A small spindle motor selects low gear, freewheel or high gear in a sewer crawler by moving this part 6.5 mm lengthwise. Take the rear face of the gearbox's bearing wall as zero and measure backwards. That wall has a 6 mm bore, 10.3 long, open in front. A second wall has an 8 mm bore from 31.2 to 39.2, and the motor housing presents a flat face at 47.7. The motor's M5 screw comes from behind on the same axis and ends at 30.7; it turns but doesn't move along, and pushes with 80 N, 120 at peak. A fork with an 8 mm bore rides on the part, clamped by an M3 set screw that stands 7.9 behind the wall in low gear, the foremost position. The fork also prevents rotation. The motor needs a firm stop at each end. Greased and sealed in; 150 a year.

The simplest layout makes the rod itself the nut of the motor's screw. Phosphor bronze runs well on a steel screw. On the brass walls it is a poorer pair, but good enough for short, slow strokes in grease, so no separate nut or bushes are needed.

The rod is turned from bar: 7.94 mm over most of its length, with a 5.94 mm nose in front. Both diameters slide with 0.06 mm of play. The shoulder between them meets the bearing wall in low gear. The rear end lies 41.2 mm behind it, so it meets the motor housing after 47.7 − 41.2 = 6.5 mm, in high gear. The stops need no extra parts.

The M5 thread enters from the rear. The screw engages 10.5 mm in low gear and 17 in high, and the thread is cut deeper than that, so the screw never bottoms. About 1.5 mm of wall remains round it.

A flat, 4 mm long and 3.5 from the axis, gives the fork's set screw a seat. The outside is ground centreless.

The model, in OpenSCAD:

```openscad
/* Shift rod.
   The nut of the selector's screw. Its shoulder stops on the bearing wall in low gear, its rear end on the motor housing in high.
   Drawn in low gear: z runs forward, and the bearing wall's rear face lies at z = -183.8. */

$fn = 96;
eps = 0.01;

PITCH = 0.8;  // M5
REAR = -223;
SPEED_BAY = [-215, -183.8];
PINION_BAY = [-173.5, -156];
SPEED_W = 6;
GEAR_BOSS = 0.6;
END_PLAY = 0.2;
HIGH_X = SPEED_BAY[0] + END_PLAY + GEAR_BOSS;
LOW_X = SPEED_BAY[1] - END_PLAY - GEAR_BOSS - SPEED_W;
DOG_H = 2.4;
SHIFT = 6.5;
RING_W = LOW_X - HIGH_X - SPEED_W - SHIFT - 2 * (DOG_H + END_PLAY);
FINGER_X = LOW_X - END_PLAY - DOG_H - RING_W / 2;
FINGER_T = 0.4;
ROD_D = 8;
ROD_NOSE_D = 6;
ROD_FLAT = 3.5;
FORK_L = 7;
SELECTOR_MOTOR_SHAFT = 5;
SELECTOR_MOTOR_OUT = 22;
HOUSING_WALL = 13.5;
RECESS_L = 8.5;

FORK_RELIEF = 1.5;
FORK_SCREW_X = (FORK_L + FORK_RELIEF) / 2;
FORK_FACE = FINGER_X + FINGER_T / 2;
ROD_X = [REAR - RECESS_L + SHIFT, PINION_BAY[0] + 1];
ROD_THREAD = SELECTOR_MOTOR_OUT - HOUSING_WALL + RECESS_L;

// A cylinder from z = low to high, its ends chamfered.
module turned(d, low, high, low_chamfer = 0, high_chamfer = 0) {
    rotate_extrude()
        polygon([
            [0, low],
            [d / 2 - low_chamfer, low],
            [d / 2, low + low_chamfer],
            [d / 2, high - high_chamfer],
            [d / 2 - high_chamfer, high],
            [0, high]
        ]);
}

// Blind thread for a screw that enters so far, from z = 0 upwards.
module tapped(d, engaged) {
    deep = engaged + 1.7 * PITCH;
    drill_d = d - PITCH;
    drill_deep = deep + 2 * PITCH;
    rotate_extrude()
        polygon([
            [0, -eps],
            [d / 2, -eps],
            [d / 2, deep],
            [drill_d / 2, deep],
            [drill_d / 2, drill_deep],
            [0, drill_deep + drill_d / 2 / tan(59)]
        ]);
}

module shift_rod() {
    d = ROD_D - 0.06;
    nose = ROD_NOSE_D - 0.06;
    rear = ROD_X[0];
    front = ROD_X[1];
    difference() {
        union() {
            turned(d, rear, SPEED_BAY[1], 0.3, 0.3);
            turned(nose, SPEED_BAY[1] - 1, front, 0, 0.6);
        }
        translate([ROD_FLAT, -ROD_D / 2, FORK_FACE + FORK_SCREW_X - 2])
            cube([ROD_D - ROD_FLAT, ROD_D, 4]);
        translate([0, 0, rear])
            tapped(SELECTOR_MOTOR_SHAFT, ROD_THREAD);
    }
}

shift_rod();
```
